A strain wave reducer of 80 to 1 needs its flexible, externally toothed output member. Positions count from its open end.

- Ring around it: 162 teeth, module 0.4, from 0 to 13 mm, tips at 63.74 mm and roots at 64.84 mm diameter. The member slides through it unbent, closed end first.
- Oval bearing inside: 61.35 mm mean diameter, from 1 to 10 mm, corners rounded 0.3 mm. It enters from the open end and lifts the teeth 0.4 mm at 5.5 mm, twice a turn, at up to 5,600 r/min.
- Output flange, within 36 mm: 22 mm spigot, eight M5 bolts of 12.4 kN on a 30 mm circle, two 4 mm dowels opposite on a 32 mm circle, midway between bolts. A 36 mm clamp ring lies under the heads, inside.
- Torque: 178 N m at starts and stops, 300 rarely.
- Over 10⁹ bends, in grease.
- 3,000 a year.

Fatigue rules this part. I choose a 32 mm long cup of 34CrNiMo6, turned from bar at 40 to 44 HRC, so no heat treatment warps the thin wall. The tooth band is hobbed, then shot peened, as the roots are weakest.

The rim is 0.62 mm under the teeth and bends at about 80 MPa before the root notch; thickness only adds to it. The wall is 0.42 mm. The floor thins from 0.6 mm at the boss to 0.32 mm at 51 mm diameter, where 178 N m gives 136 MPa of shear.

There are 160 stub teeth, 0.55 mm high, with tips at 63.7 mm to pass the ring. The cup opens as a cone, so each tooth has a 3.5 mm land and flanks that taper 0.33 degrees toward both ends. A cone widens the mouth 0.2 mm a side for the oval bearing.

The 40 mm boss is 3 mm thick, with a flat seat inside for the clamp ring.

The model, in build123d:

```python
"""Flexspline."""

import math
from build123d import *

CUP_TEETH = 160
MODULE = 0.4
PRESSURE_ANGLE = 20
TOOTH_HEIGHT = 0.55
ROOT_RADIUS = 0.12
SHIFT = -0.5  # of the hob, in modules; it sets the root circle
THINNING = 0.16  # of the cup's stub teeth on the reference circle
EDGE = 0.3  # broken edges and hole mouths
BEARING_D = 61.35
CUP_FIT = 0.01
CUP_BORE = BEARING_D + CUP_FIT
CUP_TIP_D = 63.7
CUP_ROOT_D = CUP_TIP_D - 2 * TOOTH_HEIGHT
CUP_DEPTH = 28.8
CUP_WALL = 0.42
CUP_CORNER = 1.5
CUP_LEAD, CUP_LEAD_LENGTH = 0.2, 0.6  # a cone inside the mouth, on which the oval bearing opens the cup
CUP_RIM_D = 62.4
BAND = 12.5
BAND_LEAD = 1  # the teeth rise from the mouth over this length
BAND_RUN_OUT = 1.6
CROWN = 8.5  # middle of the land, where the tooth is thickest
CROWN_LAND = 3.5  # it carries the load
LEAD_ANGLE = 0.33  # of each flank
DIAPHRAGM_ROOT, DIAPHRAGM = 0.6, 0.32
TAPER_D = 51  # where it reaches its least thickness
SEAT_D = 37.5  # face inside the cup for the host's clamp ring, which lies under the output bolts' heads
SEAT_DEPTH = 0.2
SEAT_RAMP = 0.4
BOSS_D = 40
BOSS_THICK = 3
BOSS_FILLET = 1.2
BOSS_BORE = 22  # output pilot, H7
BOSS_CHAMFER = 0.6
BOSS_BOLTS = 8
BOSS_BOLT_CIRCLE = 30
BOSS_HOLE_D = 5.5  # for M5, ISO 273
PIN_D = 4  # H7, for two hardened dowels of the host, ISO 8734, which take the rest of an emergency stop
PIN_CIRCLE = 32
PIN_ANGLE = -22.5
SEAT_Z = CUP_DEPTH + SEAT_DEPTH
CUP_LENGTH = SEAT_Z + BOSS_THICK


def polar(radius, angle):
    return radius * math.cos(math.radians(angle)), radius * math.sin(math.radians(angle))


def circle_of(diameter, count, start=0):
    return [polar(diameter / 2, start + k * 360 / count) for k in range(count)]


BOSS_HOLES = circle_of(BOSS_BOLT_CIRCLE, BOSS_BOLTS)
PIN_HOLES = circle_of(PIN_CIRCLE, 2, PIN_ANGLE)


def front_face(points, z=0):
    return Locations(*[Plane((x, y, z), z_dir=(0, 0, -1)) for x, y in points])


def corners(section, *points):
    """The vertices of a half section at these (radius, z)."""
    return [section.vertices().sort_by_distance(point)[0] for point in points]


def half_tooth(radius, z=CROWN):
    """Half the thickness of the cup's involute tooth at this radius, this far from the mouth."""
    alpha, reference = math.radians(PRESSURE_ANGLE), MODULE * CUP_TEETH / 2
    here = math.acos(reference * math.cos(alpha) / radius)
    taper = max(abs(z - CROWN) - CROWN_LAND / 2, 0) * math.tan(math.radians(LEAD_ANGLE))
    thickness = MODULE * math.pi / 2 + 2 * SHIFT * MODULE * math.tan(alpha) - THINNING - 2 * taper
    return radius * (thickness / 2 / reference + math.tan(alpha) - alpha - math.tan(here) + here)


def tooth_gap(z):
    """The section of one gap between the cup's teeth, about the X axis."""
    radii = (CUP_ROOT_D / 2, (CUP_ROOT_D + CUP_TIP_D) / 4, CUP_TIP_D / 2 + EDGE / 2)
    left, right = ([polar(r, side * (180 / CUP_TEETH - math.degrees(half_tooth(r, z) / r))) for r in radii] for side in (1, -1))
    with BuildSketch(Plane.XY.offset(z)) as gap:
        with BuildLine():
            Line(left[0], right[0])
            ThreePointArc(right)
            Line(right[-1], left[-1])
            ThreePointArc(left[::-1])
        make_face()
        fillet(gap.vertices().sort_by(Axis.X)[:2], ROOT_RADIUS)
    return gap.sketch


bore, tip, boss, pilot = CUP_BORE / 2, CUP_TIP_D / 2, BOSS_D / 2, BOSS_BORE / 2
wall, floor, root = bore + CUP_WALL, CUP_DEPTH + DIAPHRAGM, CUP_DEPTH + DIAPHRAGM_ROOT
with BuildPart() as gap:
    loft([tooth_gap(z) for z in (0, CROWN - CROWN_LAND / 2, CROWN + CROWN_LAND / 2, BAND + BAND_RUN_OUT)], ruled=True)
with BuildPart() as cup:
    with BuildSketch(Plane.XZ) as section:
        Polygon((bore, CUP_LEAD_LENGTH), (bore + CUP_LEAD, 0), (CUP_RIM_D / 2, 0),
                (tip, BAND_LEAD), (tip, BAND), (wall, BAND + BAND_RUN_OUT), (wall, floor),
                (TAPER_D / 2, floor), (boss, root), (boss, CUP_LENGTH), (pilot, CUP_LENGTH),
                (pilot, SEAT_Z), (SEAT_D / 2 - SEAT_RAMP, SEAT_Z), (SEAT_D / 2, CUP_DEPTH), (bore, CUP_DEPTH), align=None)
        fillet(corners(section, (bore, CUP_DEPTH)), CUP_CORNER)
        fillet(corners(section, (wall, floor)), CUP_CORNER + CUP_WALL)
        fillet(corners(section, (boss, root)), BOSS_FILLET)
        chamfer(corners(section, (pilot, SEAT_Z)), BOSS_CHAMFER)
        chamfer(corners(section, (pilot, CUP_LENGTH), (boss, CUP_LENGTH)), EDGE)
    revolve(axis=Axis.Z)
    with Locations(*PIN_HOLES):
        Hole(PIN_D / 2)
    with front_face(BOSS_HOLES, SEAT_Z):
        CounterSinkHole(BOSS_HOLE_D / 2, BOSS_HOLE_D / 2 + EDGE, counter_sink_angle=90)
    with PolarLocations(0, CUP_TEETH, 180 / CUP_TEETH):
        add(gap.part, mode=Mode.SUBTRACT)

result = cup.part
```
